- Pivot for the end of a link that moves the drop floor of a drone's cargo box.
- The link is 3 mm thick with a 6.2 mm hole. It must turn freely with 0.5 mm of play at each face.
- An M3 × 8 button-head screw, head 5.7 mm across, passes through the pivot into a thread in a flat face. It has to be done up tight.
- Datum: that flat face. About 8 mm is free in front of it, screw head included.
- Pull across the pivot: 100 N in flight, 350 N in a loaded landing.
- Swings through part of a turn at each drop; wet and dusty, with no regular oiling.
- Yearly need: 240.

The screw must be tight while the link stays loose, so the bush takes the clamping. Its body is 4 mm long, which is the 3 mm link plus 0.5 mm at each face.

The body is 6 mm across and runs in the 6.2 mm hole. In a loaded landing the pressure is 350 / (6 × 3) = 19 MPa, low for a slow pivot. The bore is 3.1 mm for the M3 screw.

A flange 10 mm across and 1 mm thick keeps the link on. The screw head could not do that: at 5.7 mm it would pass through the link's hole. With the flange the bush is 5 mm long and leaves 3 mm of an M3 × 8 screw for the thread.

303 stainless turns easily and needs no coating in the wet. The piece is finished from bar and parted off, with a small chamfer to start it in the link.

CAD program (OpenSCAD, mm):

```openscad
// Link bush.

$fn = 96;

LINK_T = 3;
LINK_PLAY = 0.5;
LINK_BUSH_D = 6;
LINK_BUSH_BORE = 3.1;
LINK_BUSH_FLANGE = [10, 1];

LINK_BUSH_L = LINK_T + 2 * LINK_PLAY;

// A turned part from the [diameter, z] pairs of its half section.
module about_z(points) {
    rotate_extrude()
        polygon([for (p = points) [p[0] / 2, p[1]]]);
}

d = LINK_BUSH_FLANGE[0];
t = LINK_BUSH_FLANGE[1];

about_z([
    [LINK_BUSH_BORE, 0],
    [LINK_BUSH_D - 0.6, 0],
    [LINK_BUSH_D, 0.3],
    [LINK_BUSH_D, LINK_BUSH_L],
    [d, LINK_BUSH_L],
    [d, LINK_BUSH_L + t],
    [LINK_BUSH_BORE, LINK_BUSH_L + t]
]);
```
